This plate closes the outside of a crawler's left track and carries the outer ends of both sprocket axles. Datum: idler axis at mid-adjustment, on the rail's outer face; x runs to the drive axis, y up.

1. Idler axle: 9.5 mm shank, head 20 mm across and 3 mm thick, adjustable 5 mm each way along x. It puts up to 650 N on the plate along x.
2. Drive stub axle at x = 571.5: a 13 mm end standing 1.5 mm proud, with an M4 thread.
3. Rail: M4 threads at (58, 0), (296, 0), (530, -6), (538, 6); 4 mm dowels standing 3 mm proud at x = 50 and 538.
4. M6 button-head mounting screws pass at (127, -9) and (430, -9).
5. Heads stand out 1 mm at most.
6. The pipe wall has a radius of 127 mm, its axis 54 mm above the datum and 85 mm inboard.
7. Wet, gritty service; 150 a year.

One flat plate can hold both axles in line, so this is milled from 5 mm 6061-T6 and anodised. It is 50.8 mm high with round ends, 622 mm overall.

The idler axle runs in a slot 9.8 mm wide. Its 20 mm head needs 30 mm of room over the 10 mm travel, so a 31 mm recess, 2.5 mm deep, leaves it only 0.5 mm proud. Even through slot and recess, 650 N gives under 5 MPa. The M6 heads sit in 3 mm counterbores and the M4 screws are countersunk.

The dowel next to the drive axis has a round hole; the one at x = 50 has a slot that gives 0.5 mm each way. The drive end is therefore located exactly, and the dowels' spacing may scatter. A 13 mm pilot centres the stub axle.

A 30 degree bevel along the lower edge raises the clearance to the pipe from about 7 to 9 mm.

The part in FreeCAD (millimetres):

```python
"""Side plate left."""

import math

import FreeCAD as App
import Part
from FreeCAD import Vector

LEAD_IN = 0.5
CLEAR = {3: 3.4, 4: 4.5, 5: 5.5, 6: 6.6}
CSK_HEAD = 2.24  # ISO 10642 head, in diameters
PITCH = 9.525
RUN_LINKS = 60
WHEELBASE = RUN_LINKS * PITCH
PLATE_H, PLATE_T, PLATE_BEVEL, PLATE_BEVEL_ANGLE = 50.8, 5, 4.6, 30
PLATE_SCREWS = [(58, 0), (296, 0), (530, -6), (538, 6)]
MOUNT_X, MOUNT_DROP, MOUNT_SINK_D, MOUNT_SINK = (127, 430), 9, 11.5, 3
BOSS_D, BOSS_SINK, TENSION, SLOT_W = 31, 2.5, 10, 9.8
LONG_DOWELS = (50, 538)
PLATE_DOWEL = 3
STUB_PILOT = 1.5
DOWEL_FLOAT = 1  # each plate has one round hole and one slot, so that its dowels' distance may scatter
SHIM_D = 13
PIN_D = 4
DOWEL_SLIP = 0.03


def polygon_face(points):
    return Part.Face(Part.makePolygon(points + points[:1]))


def slot(length, width, height):
    """An upright slot along x, centred on the origin; length is between its end centres."""
    x, r = length / 2, width / 2
    edges = [
        Part.LineSegment(Vector(-x, -r, 0), Vector(x, -r, 0)).toShape(),
        Part.Arc(Vector(x, -r, 0), Vector(x + r, 0, 0), Vector(x, r, 0)).toShape(),
        Part.LineSegment(Vector(x, r, 0), Vector(-x, r, 0)).toShape(),
        Part.Arc(Vector(-x, r, 0), Vector(-x - r, 0, 0), Vector(-x, -r, 0)).toShape(),
    ]
    return Part.Face(Part.Wire(edges)).extrude(Vector(0, 0, height))


def seat(d, depth, angle=360):
    """A bore into +z, with a lead-in."""
    r = d / 2
    section = polygon_face([
        Vector(0, 0, 0),
        Vector(0, 0, depth),
        Vector(0, r, depth),
        Vector(0, r, LEAD_IN),
        Vector(0, r + LEAD_IN, 0),
    ])
    return section.revolve(Vector(0, 0, 0), Vector(0, 0, 1), angle)


def slot_seat(depth):
    """A dowel's slot into +z, close across x and free along it, with a lead-in."""
    d = PIN_D + DOWEL_SLIP
    r, x = d / 2, DOWEL_FLOAT / 2
    middle = polygon_face([
        Vector(-x, -r - LEAD_IN, 0),
        Vector(-x, r + LEAD_IN, 0),
        Vector(-x, r, LEAD_IN),
        Vector(-x, r, depth),
        Vector(-x, -r, depth),
        Vector(-x, -r, LEAD_IN),
    ]).extrude(Vector(DOWEL_FLOAT, 0, 0))
    left = seat(d, depth, 180)
    left.translate(Vector(-x, 0, 0))
    right = left.copy()
    right.rotate(Vector(0, 0, 0), Vector(0, 0, 1), 180)
    return middle.fuse([left, right]).removeSplitter()


plate = slot(WHEELBASE, PLATE_H, PLATE_T)
plate.translate(Vector(WHEELBASE / 2, 0, 0))
plate = plate.cut(slot(TENSION, SLOT_W, PLATE_T))

# the lower edge is bevelled to clear the pipe
bevel_drop = (PLATE_BEVEL + 1) * math.tan(math.radians(PLATE_BEVEL_ANGLE))
bevel = polygon_face([
    Vector(-PLATE_H, -PLATE_H / 2 + PLATE_BEVEL, PLATE_T),
    Vector(-PLATE_H, -PLATE_H / 2 - 1, PLATE_T),
    Vector(-PLATE_H, -PLATE_H / 2 - 1, PLATE_T - bevel_drop),
]).extrude(Vector(WHEELBASE + 2 * PLATE_H, 0, 0))
plate = plate.cut(bevel)

plate = plate.cut(Part.makeCylinder(BOSS_D / 2, BOSS_SINK, Vector(0, 0, PLATE_T - BOSS_SINK)))

for x, y in PLATE_SCREWS + [(WHEELBASE, 0)]:
    head_r = 4 * CSK_HEAD / 2
    plate = plate.cut(Part.makeCylinder(CLEAR[4] / 2, PLATE_T, Vector(x, y, 0)))
    plate = plate.cut(Part.makeCone(0, head_r, head_r, Vector(x, y, PLATE_T - head_r)))

for x in MOUNT_X:
    plate = plate.cut(Part.makeCylinder(CLEAR[6] / 2, PLATE_T, Vector(x, -MOUNT_DROP, 0)))
    plate = plate.cut(Part.makeCylinder(MOUNT_SINK_D / 2, MOUNT_SINK, Vector(x, -MOUNT_DROP, PLATE_T - MOUNT_SINK)))

for tool, x in [
    (slot_seat(PLATE_DOWEL + 0.5), LONG_DOWELS[0]),
    (seat(PIN_D + DOWEL_SLIP, PLATE_DOWEL + 0.5), LONG_DOWELS[1]),
    (seat(SHIM_D, STUB_PILOT), WHEELBASE),
]:
    tool.translate(Vector(x, 0, 0))
    plate = plate.cut(tool)

result = plate.removeSplitter()
Part.show(result)
```
